The vertical ram of a measuring machine is a 70 mm square steel tube, 63 mm inside with 6 mm inner corners, and its top end needs a cap that links it to balance, brake, drive and stops. Datum is the ram's axis at the tube's top; x is to the right, y to the rear. A balance cylinder hangs below by its M22 × 1.5 nose, 20 mm long; a rod lock stands on top with M4 screws at y = ±25. The drive's link plate is flat at x = 39.6, with M4 screws 5 mm up at y = -22 and 2. M4 screws come through the tube's left and right walls, 8 mm down. Stop plungers meet the cap from above and below at x = ±14, y = 56, with about 180 N; a mast stands at y = 83. Two lines of up to 4 mm pass at x = ±21, y = 19. The lock holds 490 N, and the balance must carry the cap's own mass. 60 a year.

All these parts meet at one place, so the cap is a single block milled from 6061. At about 0.35 kg it loads the balance with a third of what steel would.

A plug 62.8 square and 16 deep fits the tube with 0.1 mm a side, and its 8 mm corners clear the tube's 6. The two wall screws go into it at mid-depth. Plug and plate together give the cylinder's nose a 26 mm deep hole, so its whole thread is held.

The plate on top is 10 thick, which puts the link's M4 threads in the middle of its edge. It is 79.2 wide, so that the link lies flat on its side.

A tongue runs back to y = 72, 11 mm short of the mast. At y = 56 it is still 61 wide and covers both plungers. A blow of 180 N, 21 mm behind the tube, bends it with only 3 MPa. Two 7 mm holes pass the lines.

The model, in CadQuery:

```python
"""Ram cap. Carries the balance cylinder and the belt link; its tongue meets the dampers."""

import cadquery as cq

UP = (0, 0, 1)
RIGHT = (1, 0, 0)
SIDES = (-1, 1)

PITCH = {2: 0.4, 3: 0.5, 4: 0.7, 5: 0.8, 6: 1, 8: 1.25, 10: 1.5, 24: 3}
MEDIUM = 2
BOND = 0.1
RAM_PULLEY_D = 56.2
JAW_Y = (-6, 11.5)
SQUARE, SQUARE_TUBE = 70, (75, 75, 6, 12)  # the ram, and the tube that it is milled and ground from: across, across, wall, corner
RAM_HALF = SQUARE / 2
RAM_CAP_T = 10
RAM_PLUG = 16
RAM_BORE = SQUARE_TUBE[0] - 2 * SQUARE_TUBE[2]
RAM_WALL = (SQUARE - RAM_BORE) / 2
RAM_CAP_HALF, RAM_TONGUE = RAM_PULLEY_D / 2 + JAW_Y[1], (24, 72)
RAM_LEAD_HOLES = [(s * 21, 19) for s in SIDES]
CYLINDER_NOSE = 22


def both_sides(half):
    """An outline from its right half."""
    return half + [(-u, v) for u, v in reversed(half)]


def thread(d, depth, mouths):
    """Blind tapped holes, down from each place; the tap drill goes three pitches further."""
    threads = mouths.circle(d / 2).extrude(-depth)
    drills = mouths.circle((d - PITCH[d]) / 2).extrude(-depth - 3 * PITCH[d], combine=False)
    return threads.union(drills)


def tap(d, length, grip, plane, points):
    """Tapped holes for screws; grip is what the screw passes before its thread."""
    return thread(d, length - grip + 2 * PITCH[d], cq.Workplane(plane).pushPoints(points))


plug = (
    cq.Workplane("XY")
    .workplane(offset=-RAM_PLUG)
    .rect(RAM_BORE - 2 * BOND, RAM_BORE - 2 * BOND)
    .extrude(RAM_PLUG)
    .edges("|Z")
    .fillet(8)
)

cap = (
    cq.Workplane("XY")
    .polyline(both_sides([(RAM_CAP_HALF, -RAM_HALF), (RAM_CAP_HALF, RAM_HALF), RAM_TONGUE]))
    .close()
    .extrude(RAM_CAP_T)
    .edges("|Z")
    .fillet(4)
    .union(plug)
)

bores = (
    cq.Workplane("XY", origin=(0, 0, -RAM_PLUG))
    .circle(CYLINDER_NOSE / 2)
    .extrude(RAM_PLUG + RAM_CAP_T)
    .pushPoints(RAM_LEAD_HOLES)
    .circle(7 / 2)
    .extrude(RAM_PLUG + RAM_CAP_T)
)
cap = cap.cut(bores)

# ram cap screws
for s in SIDES:
    wall = cq.Plane((s * (RAM_HALF - RAM_WALL), 0, -8), (0, 1, 0), (s, 0, 0))
    cap = cap.cut(tap(4, 12, RAM_WALL, wall, [(0, 0)]))

# lock screws
top = cq.Plane((0, 0, RAM_CAP_T), RIGHT, UP)
cap = cap.cut(tap(4, 12, 4, top, [(0, s * 25) for s in SIDES]))

# Z link screws
side = cq.Plane((RAM_CAP_HALF, 0, RAM_CAP_T / 2), (0, 1, 0), RIGHT)
cap = cap.cut(tap(4, 12, MEDIUM, side, [(y, 0) for y in (-22, 2)]))

result = cap
```
